A scanner is tipped by two standard servos, each lying on its side in a cradle. One cradle sits on a fixed crossbar, the other on a swinging yoke. One part should do for both; four a year.

Datum: middle of the servo's lug face, at the mounting surface; x along the servo, y towards its output.
- Servo: 40.4 x 20 mm, reaching 26.7 mm behind the lugs. Lug holes 49.5 x 10 mm. The output is 10.1 mm off the middle, to the right in one place and to the left in the other.
- A pivot for an M3 stud lies opposite the output. The stud screws into a clinch nut, which is pressed into a 4.2 mm hole from the servo's side. The yoke's cheek passes at y = -33.6.
- Crossbar: slot for M4 screws along y = -17.7.
- Yoke: four M3 screws at x = -9 and 17, y = -15.5 and -7.5, heads 1.65 mm high under the servo.
- A rubber stop lands level with the servo's top.
- Stall torque 1.2 N m.

A U of bent sheet gives a lug face, a base and a pivot wall in one piece. I use 5052-H32, 1.9 mm thick, which bends at a 1.9 mm radius. The stall torque loads the lug screws with only 1.2 / 0.0495 = 24 N.

The output axis is 13.7 mm up: sheet 1.9, screw head 1.65, a little air, and half the servo. The tabs end at 23.7, level with the servo's top, so the rubber stop lands evenly.

The servo passes between two tabs 41.4 mm apart. The opening runs 3.9 mm into the base, just past the bend.

The pivot wall's outer face is at y = -31.7, which leaves 1.9 mm to the cheek. It has a hole on each side of the middle, so one part serves both hands. Holes in tabs and wall are drilled after bending, so that output and pivot line up.

The M4 holes are 49 mm apart, which puts the screw heads just outside the case. The base has a second pair of them.

The model, in CadQuery:

```python
"""Servo cradle. The servo lies along x on its side, its ears against the two tabs at y = 0, its output along +y."""

import cadquery as cq

M3_CLEAR = 3.4
SHEET, BEND_R = 1.9, 1.9
SERVO_L = 40.4
SERVO_W = 20
SERVO_AXIS = 10.1
SERVO_HOLES_X = 49.5
SERVO_HOLES_Y = 10
CRADLE_L, CRADLE_DEEP, CRADLE_AXIS_Z, CRADLE_WALL_W, CRADLE_CORNER = 57, 31.7, 13.7, 40, 3
CRADLE_TAB_R = 4.5  # rounder, to clear the scanner at full pitch
CRADLE_H = CRADLE_AXIS_Z + SERVO_W / 2
CRADLE_GAP, CRADLE_OPEN, CRADLE_WING = SERVO_L + 1, 3.9, 26.5
CRADLE_FEET, CRADLE_SPARES = ([(x, y) for x in (-24.5, 24.5)] for y in (-17.7, -9.7))
CRADLE_FOOT_HOLE, CLINCH_HOLE = 4.2, 4.2
YOKE_SCREWS = [(x, y) for x in (-4, 4) for y in (-13, 13)]
PITCH_AHEAD = 4
CRADLE_ON_YOKE = 11.5  # from the cradle's ear face to the middle of the yoke below it
CRADLE_SCREWS = [(y + PITCH_AHEAD, x - CRADLE_ON_YOKE) for x, y in YOKE_SCREWS]


def either_side(centre, pitch):
    return [(centre[0] + side * pitch / 2, centre[1]) for side in (-1, 1)]


def bent_block(y, z, depth, radius):
    """A block across the cradle from y and z up to its top, its two lower bends rounded."""
    return (
        cq.Workplane("XY", origin=(0, y, z))
        .box(CRADLE_L, depth, CRADLE_H - z, centered=(True, False, False))
        .edges("|X and <Z")
        .fillet(radius)
    )


cradle = bent_block(-CRADLE_DEEP, 0, CRADLE_DEEP, BEND_R + SHEET).cut(
    bent_block(SHEET - CRADLE_DEEP, SHEET, CRADLE_DEEP - 2 * SHEET, BEND_R)
)

# the pivot wall is narrower than the base
cradle = cradle.cut(
    cq.Workplane("XY")
    .pushPoints(either_side((0, -CRADLE_WING - CRADLE_DEEP / 2), CRADLE_L + CRADLE_WALL_W))
    .rect(CRADLE_L, CRADLE_DEEP)
    .extrude(CRADLE_H)
)
# open between the tabs
cradle = cradle.cut(
    cq.Workplane("XY")
    .center(0, CRADLE_DEEP / 2 - CRADLE_OPEN)
    .rect(CRADLE_GAP, CRADLE_DEEP)
    .extrude(CRADLE_H)
)

cradle = cradle.edges("|Y").edges(">Z").edges("<X or >X").fillet(CRADLE_TAB_R)
cradle = cradle.edges("|Y").edges(">Z").edges("<Y").fillet(CRADLE_CORNER)

base = cq.Workplane("XY")
cradle = cradle.cut(
    base.pushPoints(CRADLE_FEET + CRADLE_SPARES).circle(CRADLE_FOOT_HOLE / 2).extrude(SHEET)
).cut(
    base.pushPoints(CRADLE_SCREWS).circle(M3_CLEAR / 2).extrude(SHEET)
)

axis = cq.Workplane("XZ", origin=(0, 0, CRADLE_AXIS_Z))
cradle = cradle.cut(
    axis.rarray(SERVO_HOLES_X, SERVO_HOLES_Y, 2, 2).circle(M3_CLEAR / 2).extrude(CRADLE_DEEP)
).cut(
    # either hole takes the pivot
    axis.pushPoints(either_side((0, 0), 2 * SERVO_AXIS)).circle(CLINCH_HOLE / 2).extrude(CRADLE_DEEP)
)

result = cradle
```
